- Closes the top of a survey drone's fuselage and carries the seats of two flush hatches.
- Datum: x from the centreline, y aft, z up from the seam with the lower half.
- Outer half width and height: 84 and 66 mm at y = -527 (nose), 107 and 96 at y = -20, 70 and 62 at y = 646 (tail cone).
- Hatches are 1.3 mm thick, on 6 mm wide foam pressed to 2 mm. The front one covers y = -527 to -188 down to z = 36; the rear one y = 236 to 490 down to z = 42.
- A battery 132 mm wide lifts out between y = -416 and -204.
- Wing tubes cross both flanks: 20 mm at y = 1.7, z = 48.0, and 10 mm at y = 133.5, z = 41.4. The frames take their load. A nylon wing stub is bonded to each flank round these holes, and to the tubes, so the flanks follow the tubes' bending. Wing leads cross at y = 66.8, z = 49.7.
- An antenna socket with a 6.35 mm thread stands at y = -92 on the spine.
- Air pressure about 470 Pa; rain and sun. 60 a year.

The hatches decide the shape. Each needs a continuous sill below the outer surface, and vacuum forming gives sill and shell in one ASA sheet, with no bonded frame that could leak. The sheet starts 2 mm thick: at the widest station it stretches from 214 mm across to about 320 mm round, 1.5 times, which leaves 1.3 mm on average.

The recesses are 3.3 mm deep: 1.3 mm of hatch plus 2 mm of pressed foam. Where a recess ends within the shell, its wall slopes 2.2 mm over that depth, so the sheet draws down and leaves the tool. The front recess runs out at the nose joint.

Openings are routed inside the sills with 16 mm corners. The front one is 160 mm wide at y = -202 and narrows to 116 mm at y = -512 with the nose, so the 132 mm battery passes where it has to.

The tube holes are 20.5 and 10.5 mm, 0.25 mm clear all round, which keeps the tubes off the thin edges. Some wing load still enters the flanks through the bonded stubs, and the first wing bending test has to watch that bond. The tube holes are drilled in a jig. The leads get 25 mm, and the antenna socket 6.5 mm.

The part in build123d (millimetres):

```python
"""Upper shell."""

import functools
import math
from typing import NamedTuple
from build123d import *

CUT, KEEP = Mode.SUBTRACT, Mode.INTERSECT
UP, DOWN = 1, -1
TRIM = 0.09  # a formed edge stops so far short of its seam
DRAFT = 0.05  # slope of formed walls
PLINTH = 6  # how far a forming tool runs on below the rim
DATUM_HEIGHT, DATUM_SLOPE = 295, 2
NOSE, NOSE_SEAM, TAIL_SEAM, TAIL_END = -655, -527, 646, 964
GIRTHS = [  # station, half width, depth below and height above the datum
    (NOSE, 0, 0, 0), (-640, 33, 28, 25), (-600, 60, 51, 46), (NOSE_SEAM, 84, 72, 66), (-430, 97, 87, 81),
    (-310, 104, 96, 91), (-170, 107, 100, 96), (-20, 107, 101, 96), (150, 103, 98, 92), (320, 95, 90, 84),
    (480, 85, 78, 74), (TAIL_SEAM, 70, 62, 62), (810, 50, 46, 46), (TAIL_END, 28, 28, 28)]
FULL_TOP, FULL_BELLY, FLANK_LEAN = 2.2, 2.6, 0.04
SHELL = 1.3
SEAL = 2


class Hatch(NamedTuple):
    front: float
    rear: float
    edge: float  # height of its side edges
    opening: tuple  # station and half width of the hole under it
    clip: tuple  # station, angle round the girth, length and width of its toe clips


BATTERY_HATCH = Hatch(NOSE_SEAM, -188, 36, ((-512, 58), (-436, 77), (-202, 80)), (NOSE_SEAM, 38, 36, 18))
REAR_HATCH = Hatch(236, 490, 42, ((251, 72), (475, 55)), (494, 42, 24, 20))
RAMP = 2.2
ANTENNA_Y = -92


class Panel(NamedTuple):
    """A wing or tail panel: x runs out from its root face, y aft, z up from its chord plane."""
    span: float  # of the skins
    root: tuple  # leading and trailing edge
    end: tuple
    thick: float
    camber: float
    flap: tuple  # station where the control surface starts, its length and its chord
    throw: float
    link: float  # the linkage's place along the hinge
    servo_z: float
    spar: tuple  # y and z of the main tube
    rear: tuple  # y and z of the rear tube or pin
    plug: tuple  # y and z of the root connector
    tip: tuple  # station, rise, roll, leading edge and chord


WING = Panel(1456, (-88, 230), (-33, 143), 0.13, 0.04, (668, 660, 50), 20, 235, 7, (0, 7), (132, 5), (65, 11),
             ((1456, 0, 0, -33, 176), (1476, 0.5, 3, -29, 172), (1495, 3, 12, -19, 163), (1512, 8, 24, 2, 143),
              (1527, 16, 34, 37, 110), (1540, 26, 42, 82, 68), (1549, 35, 46, 126, 28)))
ROOT_X = 139
WING_Z = 336
sin, cos, tan = (lambda a, f=f: f(math.radians(a)) for f in (math.sin, math.cos, math.tan))


def rod(d, a, b):
    way = Vector(b) - Vector(a)
    return Solid.make_cylinder(d / 2, way.length, Plane(origin=a, z_dir=way))


def block(x0, x1, y0, y1, z0, z1):
    return Solid.make_box(x1 - x0, y1 - y0, z1 - z0, Plane(origin=(x0, y0, z0)))


def lines(*points):
    return [Edge.make_line(a, b) for a, b in zip(points, points[1:])]


def at(place, x=0, y=0, z=0):
    return (place * Pos(x, y, z)).position


LINES = Edge.make_spline([row[1:] for row in GIRTHS], parameters=[math.sqrt(row[0] - NOSE) for row in GIRTHS]).geom_adaptor()


def girth(y, inset=0.0):
    """Half width, depth and height at a station, so far inside the skin."""
    sizes = lambda s: Vector(LINES.Value(math.sqrt(s - NOSE)))
    return [v - inset * math.hypot(1, slope) for v, slope in zip(sizes(y), (sizes(y + 0.05) - sizes(y - 0.05)) * 10)]


def skin_point(y, angle, inset=0.0):
    """Angle 0 is the right flank, 90 the spine, -90 the keel."""
    half, depth, height = girth(y, inset)
    fade = min(1, (TAIL_END + 20 - y) / 200)  # the tail cone ends round
    full, high = (FULL_TOP, height) if sin(angle) >= 0 else (FULL_BELLY, depth)
    full = 2 + (full - 2) * fade * (2 - fade)
    reach = (abs(cos(angle)) ** full + abs(sin(angle)) ** full) ** (-1 / full)
    z = high * sin(angle) * reach
    return Vector((half - FLANK_LEAN * abs(z)) * cos(angle) * reach, y, z)


def girth_wire(y, inset=0.0, side=0, drop=0.0):
    arcs = [Edge.make_spline([skin_point(y, s * 9 * k, inset) for k in range(21)], parameters=list(range(21))) for s in ([side] if side else [UP, DOWN])]
    if not side:
        return Wire(arcs)
    right, left = arcs[0] @ 0, arcs[0] @ 1
    skirt = [p + Vector(math.copysign(2 * DRAFT * drop, p.X), 0, -side * drop) for p in (left, right)] if drop else []
    return Wire([*arcs, *lines(left, *skirt, right)])


@functools.cache
def hull(y0, y1, inset=0.0, side=0, drop=0.0):
    """The fuselage between two stations; side gives the half above or below the datum, which runs on by drop."""
    t0, t1 = math.sqrt(y0 - NOSE), math.sqrt(y1 - NOSE)
    count = max(3, round((t1 - t0) * 1.1))
    return Solid.make_loft([girth_wire(NOSE + (t0 + (t1 - t0) * k / count) ** 2, inset, side, drop) for k in range(count + 1)])


FUSELAGE = Pos(0, 0, DATUM_HEIGHT) * Rot(DATUM_SLOPE, 0, 0)
WING_AT = Pos(ROOT_X, 0, WING_Z)


def on_fuselage(place, x=0, y=0, z=0):
    return at(FUSELAGE.inverse() * place, x, y, z)


def hatch_opening(hatch, grown=0.0):
    with BuildSketch() as outline:
        Polygon(*[(x, y) for y, x in hatch.opening], *[(-x, y) for y, x in hatch.opening[::-1]], align=None)
        fillet(outline.vertices(), 16)
        if grown:
            offset(amount=grown)
    return outline.sketch


def recess(hatch, inset):
    depth, run = SHELL + SEAL, inset / 2 + 1.2 * RAMP
    sill = hull(hatch.front - 25, hatch.rear + 10, inset + depth, UP)
    ramps = [Solid.make_loft([girth_wire(y + out * (inset / 2 + f * RAMP), inset + (1 - f) * depth, UP) for f in (-0.3, 1.3)], True)
             for y, out in ((hatch.front, -1), (hatch.rear, 1)) if y != NOSE_SEAM]
    return block(-150, 150, hatch.front - (20 if hatch.front == NOSE_SEAM else run), hatch.rear + run, hatch.edge - inset, 150).cut(sill, *ramps)


@functools.cache
def upper_body(inset=0.0, past=0.0, drop=0.0):
    """The upper half with the recesses that the hatches lie in."""
    with BuildPart() as part:
        add(hull(NOSE_SEAM - past, TAIL_SEAM + past, inset, UP, drop))
        for hatch in (BATTERY_HATCH, REAR_HATCH):
            add(recess(hatch, inset), mode=CUT)
    return part.part


def cross_holes():
    """Diameter, station and height of the holes through both flanks: joiners and wing harness."""
    return [(d, *tuple(on_fuselage(WING_AT, 0, *place))[1:]) for d, place in ((20.5, WING.spar), (10.5, WING.rear), (25, WING.plug))]


def trimmed(x0, x1, y0, y1, side):
    return block(x0 + TRIM, x1 - TRIM, y0 + TRIM, y1 - TRIM, *sorted((side * TRIM, side * 150)))


with BuildPart() as part:
    add(upper_body())
    add(trimmed(-150, 150, NOSE_SEAM, TAIL_SEAM, UP), mode=KEEP)
    add(upper_body(SHELL, 5, PLINTH), mode=CUT)
    for hatch in (BATTERY_HATCH, REAR_HATCH):
        extrude(hatch_opening(hatch), 150, dir=(0, 0, 1), mode=CUT)
    add([rod(d, (-150, y, z), (150, y, z)) for d, y, z in cross_holes()], mode=CUT)
    add(rod(6.5, (0, ANTENNA_Y, 50), (0, ANTENNA_Y, 150)), mode=CUT)

result = part.part
```
